On top of a robotic mower, a lid covers the controls. This part frames it and hides the edge of the tray that it lies in. Lengths are ahead of the lid's hinge axis, heights above the tray's floor.

- Lid: up to 112 mm wide, its front edge 263.5 mm ahead. Its domed top is 39.5 mm high at most, and 30 at the front. It opens by 100°. A separate panel closes the top behind it.
- Hinge: 28.5 mm high. The lid's 6 mm pins lie in seats that are open at the top, 54 to 57 mm each side of the middle; something must keep them there when the open lid is pulled upward with 30 N.
- Tray: up to 160 mm wide, its front 293 mm ahead. Its edge is 10 mm high at the front, and up to 27 at the sides.
- Six pedestals, 14 mm high, with 3.9 mm holes reached from below: 63 mm each side at 212.5 mm, 67 at 112.5, and 64 at 19.5.
- No screws may show.
- Full sun, rain, and a colour that lasts.
- 40,000 a year.

With the lid in front and a panel behind, the frame becomes a U, open at the rear. Its flanks rise from the tray's edge to the lid and are hollowed by 1 mm. At the top, the gap to the lid is up to 0.9 mm at the sides and 0.7 at the front, since both edges are drafted. The gap to the tray is 0.8 mm at the top of the sides and 0.55 at the front, and the draft of both walls narrows it to about 0.5 and 0.3 at the lower edge. This edge hangs inside the tray, so no cut edge is seen.

ASA holds its colour in the sun without paint. The wall is 2.5 mm thick, and a plain two-plate mould parts along the hem. All bosses and ribs therefore point down.

Six bosses stand on the pedestals and take screws from below, so none shows. Two short ribs end 0.3 mm above the lid's pins. They close the seats once the frame is on, and 15 N on each is a small load for them.

Near the hinge the inner edge is cut back, since the lid is wider further forward and needs that room when it stands open. Rows of dimples, smaller toward the rear, decorate the flanks.

The part in build123d (millimetres):

```python
"""Surround. x: to the mower's right, y: forward, z: up; the lid's hinge axis lies at y = -167.5, and the tray's floor at z = 180."""

import functools
import math
from bisect import bisect
from itertools import accumulate
from build123d import *

def both_sides(spots):
    """The spots of the right side and their mirror images."""
    return list(spots) + [(-spot[0], *spot[1:]) for spot in reversed(spots) if spot[0]]


def box(x0, x1, y0, y1, radius=0):
    return [(x0, y0, radius), (x1, y0, radius), (x1, y1, radius), (x0, y1, radius)]


def lean_of(degrees):
    return math.tan(math.radians(degrees))


SEAM_GAP = 0.8
AXLE_Z = 103
DECK = [(-310, 200), (-200, 211), (-100, 214), (0, 212), (80, 204), (130, 188), (175, 165)]  # y, z along the middle of the top cover
DECK_CROWN = 430
ARCH_R, ARCH_X, ARCH_FALL, ARCH_CROWN, ARCH_BLEND = 117, 165, 0.1, 220, 22
LID_TOP, LID_TOP_Y, LID_BOW, LID_CROWN = 219.5, -90, 1800, 560
HUMP = [(0, 125, 0, 102), (38, 114, 28, 95), (64, 88, 50, 74), (76, 42, 60, 36), (79, -40, 62, -40), (78, -116, 61, -116), (73, -185, 58, -184), (65, -220, 53, -214), (50, -244, 41, -235), (27, -257, 22, -245), (0, -261, 0, -248)]
HUMP_HOLLOW, HUMP_WALL, HUMP_HEM_Z = 1, 2.5, 198
LID = [(0, 96), (19, 92), (44, 73), (55, 36), (56, -32), (55, -108), (52, -183), (49, -245), (44, -300), (0, -340)]
LID_SEAM_Y = -183
DIMPLE_PITCH, DIMPLE_COLUMNS = 10.5, 30
HUMP_HEM = [(-300, 150), (-300, HUMP_HEM_Z), (35, HUMP_HEM_Z, 100), (140, 180), (140, 150)]  # y, z
TRIM_PILOT = 2.8
TRIM_BOSS = 7
PEDESTAL_Z = 194
SURROUND_SCREWS = both_sides([(63, 45), (67, -55), (64, -148)])
HINGE_Y = -167.5
HINGE_Z = 208.5
HINGE_D = 6
HINGE_X = 54.2
TAB = 2.4


def along(table, at):
    """The value on a fair curve through the rows of a table."""
    k = min(max(bisect([row[0] for row in table], at) - 1, 0), len(table) - 2)
    rate = lambda i: (table[min(i + 1, len(table) - 1)][1] - table[max(i - 1, 0)][1]) / (table[min(i + 1, len(table) - 1)][0] - table[max(i - 1, 0)][0])
    (a, u), (b, v) = table[k], table[k + 1]
    t = (at - a) / (b - a)
    return u + (v - u) * t * t * (3 - 2 * t) + (b - a) * t * (1 - t) * ((1 - t) * rate(k) - t * rate(k + 1))


def deck_z(x, y):
    """The top cover: a crowned deck that blends into an arch over each wheel."""
    deck = along(DECK, y) - x * x / (2 * DECK_CROWN)
    arch = AXLE_Z + math.sqrt(max((ARCH_R - (ARCH_X - abs(x)) * ARCH_FALL) ** 2 - y * y, 0)) - (ARCH_X - abs(x)) ** 2 / (2 * ARCH_CROWN)
    return max(deck, arch) + max(1 - abs(deck - arch) / ARCH_BLEND, 0) ** 2 * ARCH_BLEND / 4


def lid_z(x, y):
    return LID_TOP - (y - LID_TOP_Y) ** 2 / (2 * LID_BOW) - x * x / (2 * LID_CROWN)


def slope(height, p, way):
    return height(p.X + way.X / 2, p.Y + way.Y / 2) - height(p.X - way.X / 2, p.Y - way.Y / 2)


def under(height, p, depth):
    """The point so deep under a surface, square to it."""
    return Vector(p.X, p.Y, height(p.X, p.Y) - depth * math.hypot(1, slope(height, p, Vector(1, 0)), slope(height, p, Vector(0, 1))))


def spacing(plan):
    return [0, *accumulate(math.dist(a[:2], b[:2]) for a, b in zip(plan, plan[1:]))]


def rail(points, run):
    """A fair curve round the right half, which leaves and meets the middle plane square."""
    points = [Vector(p) for p in points]
    ways = [Vector(points[1].X / run[1], 0, 0), Vector(-points[-2].X / (run[-1] - run[-2]), 0, 0)]
    return Edge.make_spline(points, ways, parameters=run, scale=False)


def stations(plan):
    """Each point of a half outline, with the way outward there."""
    curve = rail([row[:2] for row in plan], spacing(plan))
    return [(p := Vector(*row[:2]), curve.tangent_at(p).cross(Vector(0, 0, -1))) for row in plan]


def skinned(profiles, run):
    """The symmetric solid whose faces are lofted through the profiles; a profile is a list of strips, a strip a list of points. The first and last rails are level."""
    faces = [Shell.make_loft([Wire([rail(ring, run)]) for ring in zip(*strips)]).face() for strips in zip(*profiles)]
    faces += [face.mirror(Plane.YZ) for face in faces]
    for ring in ([profile[0][0] for profile in profiles], [profile[-1][-1] for profile in profiles]):
        faces.append(Face(Wire([half := rail(ring, run), half.mirror(Plane.YZ)])))
    return Solid(Shell(faces))


def toward(p, middle, share):
    return p + (Vector(0, middle, p.Z) - p) * share


def level(p, z):
    return Vector(p.X, p.Y, z)


def dome(top, top_y, bow, crown):
    """All that lies under a surface bowed along y and crowned along x."""
    span_x, span_y = 120, 260
    sag = lambda span, radius: [span * span / (2 * radius) * k for k in (1, -1, 1)]
    poles = [[(x, top_y + y, top - u - v) for y, v in zip((-span_y, 0, span_y), sag(span_y, bow))] for x, u in zip((-span_x, 0, span_x), sag(span_x, crown))]
    return Solid.extrude(Face.make_bezier_surface(poles), (0, 0, -90))


def lid_dome(depth=0):
    return dome(LID_TOP - depth, LID_TOP_Y, LID_BOW, LID_CROWN)


def flank(p, brow, share, inset=0):
    """A point on the surround's hollow flank, from its foot (0) to its brow (1), and the way square to it."""
    low, high = under(deck_z, p, -0.6), under(lid_z, brow, 0)
    rise = (high - low).normalized()
    normal = (Vector(0, 0, 1) - rise * rise.Z).normalized()
    return low + (high - low) * share - normal * (inset + 4 * HUMP_HOLLOW * share * (1 - share)), normal


def hump_profile(p, brow, out, inset, lean):
    low, normal = flank(p, brow, 0)
    edge = low - out * inset - Vector(0, 0, inset * (1 - math.sqrt(1 - normal.Z**2)) / normal.Z)
    slope_points = [flank(p, brow, share, inset)[0] for share in (1.3, 0.65)] + [edge]
    return [[level(toward(brow, -70, 0.5), 240), slope_points[0]], slope_points, [edge, level(edge + out * (edge.Z - 170) * lean_of(lean), 170 - inset)]]


@functools.cache
def hump(inset=0, lean=1):
    """The raised island that surround and rear panel are cut from."""
    return skinned([hump_profile(p, Vector(*row[2:]), out, inset, lean) for (p, out), row in zip(stations(HUMP), HUMP)], spacing(HUMP)) & lid_dome(inset)


def column(plan, grow, z0, z1, at_z, draft):
    """An upright solid on a half outline, which is grown by so much at at_z and widens upward by the draft."""
    return skinned([[[level(p + out * (grow + (z - at_z) * lean_of(draft)), z) for z in (z1, z0)]] for p, out in stations(plan)], spacing(plan))


def rounded_corners(corners, grow):
    """Start, middle and end of the round at each corner (u, v) or (u, v, radius) of an outline that is grown all round."""
    corners = [(*c, 0)[:3] for c in corners]
    points = [Vector(*c[:2]) for c in corners]
    turn = math.copysign(1, sum(a.cross(b).Z for a, b in zip(points, points[1:] + points[:1])))
    ends = []
    for k, (p, corner) in enumerate(zip(points, corners)):
        a, b = (p - points[k - 1]).normalized(), (points[(k + 1) % len(points)] - p).normalized()
        bend = math.atan2(a.cross(b).Z, a.dot(b))
        p += (a + b).cross(Vector(0, 0, turn)) * grow / (1 + a.dot(b))
        radius = max(corner[2] + grow * math.copysign(1, bend * turn), 0.5) if corner[2] else 0
        leg = radius * math.tan(abs(bend) / 2)
        ends.append((p - a * leg, p + (b - a).normalized() * radius * (1 / math.cos(bend / 2) - 1), p + b * leg) if radius else (p, p, p))
    return ends


def outline(corners, grow=0):
    """A face inside corners (u, v) or (u, v, radius), grown all round."""
    ends = rounded_corners(corners, grow)
    edges = []
    for (a, m, b), (c, _, _) in zip(ends, ends[1:] + ends[:1]):
        edges += [Edge.make_three_point_arc(a, m, b), Edge.make_line(b, c)] if a != b else [Edge.make_line(b, c)]
    face = Face(Wire(edges))
    return face if face.normal_at().Z > 0 else -face


def drafted(corners, z0, z1, grow=0, draft=1, plane=Plane.XY):
    """A block on an outline at z0 that narrows toward z1 by the draft."""
    wires = [plane.offset(z) * outline(corners, grow - abs(z - z0) * lean_of(draft)).outer_wire() for z in (z0, z1)]
    return Solid.make_loft(wires, ruled=True)


def pin(spot, tip, root, d, draft=1, plane=Plane.XY):
    """A boss, or the room of a core pin: d across at its tip, and wider toward its root."""
    base = Plane(plane.from_local_coords((*spot[:2], tip)), x_dir=plane.x_dir, z_dir=plane.z_dir * math.copysign(1, root - tip))
    length = abs(root - tip)
    return Solid.make_cone(d / 2, d / 2 + length * lean_of(draft), length, base) if draft else Solid.make_cylinder(d / 2, length, base)


def pilot(spot, tip, mouth, d, plane=Plane.XY):
    """The cored hole for a tapping screw, d across at half its depth."""
    return pin(spot, tip, mouth, d - abs(mouth - tip) * lean_of(0.5), 0.5, plane)


def twins(*solids):
    return [*solids, *(solid.mirror(Plane.YZ) for solid in solids)]


def across(corners, grow=0):
    """A side outline (y, z), right through the mower."""
    return drafted(corners, -260, 260, grow, 0, Plane.YZ)


def ball(centre, radius, way=(0, 0, 1)):
    """A ball whose poles and seam lie away from the given way."""
    way = Vector(way).normalized()
    return Solid.make_sphere(radius, Plane(centre, x_dir=-way, z_dir=way.cross(Vector(0.3, 0.5, 0.8)).normalized()))


def met(solid, start, way):
    """Where a line first meets a solid, and the way out of it there."""
    return min(solid.find_intersection_points(Axis(start, way)), key=lambda hit: (hit[0] - Vector(start)).length)


@functools.cache
def hump_shell():
    return hump() - hump(HUMP_WALL) - across(HUMP_HEM)


def hump_bosses(spots):
    with BuildPart() as bosses:
        add([pin(spot, PEDESTAL_Z, 225, TRIM_BOSS, 0.5) for spot in spots])
        add(hump(HUMP_WALL / 2), mode=Mode.INTERSECT)
        add([pilot(spot, 216, PEDESTAL_Z - 1, TRIM_PILOT) for spot in spots], mode=Mode.SUBTRACT)
    return bosses.part


def dimples():
    run = spacing(HUMP)
    foot, brow = rail([row[:2] for row in HUMP], run), rail([row[2:] for row in HUMP], run)
    out = []
    for k in range(DIMPLE_COLUMNS):
        p = foot.position_at(k * DIMPLE_PITCH / foot.length + 1e-4)
        radius = 2.8 - 1.8 * k / DIMPLE_COLUMNS
        for share in ((0.2, 0.5, 0.8), (0.35, 0.65))[k % 2]:
            spot, normal = met(hump(), level(p + (brow.closest_points(p)[0] - p) * share, 250), (0, 0, -1))
            out += twins(ball(spot + normal * radius * 0.78, radius, -normal))[: 1 + bool(k)]
    return out


with BuildPart() as surround:
    add(hump_shell())
    add(column(LID, SEAM_GAP, 170, 240, 212, 1), mode=Mode.SUBTRACT)
    add(drafted(box(-HINGE_X, HINGE_X, LID_SEAM_Y, HINGE_Y + 12), 212, 225, -0.35, -1), mode=Mode.SUBTRACT)  # the lid tapers, and needs this room when it stands open
    add(hump_bosses(SURROUND_SCREWS))
    add(twins(drafted(box(HINGE_X, HINGE_X + TAB, HINGE_Y - 4, HINGE_Y + 4), HINGE_Z + HINGE_D / 2 + 0.3, 214, 0, -1)))  # keeps the lid's pivots in their seats
    add(dimples(), mode=Mode.SUBTRACT)

result = surround.part
```
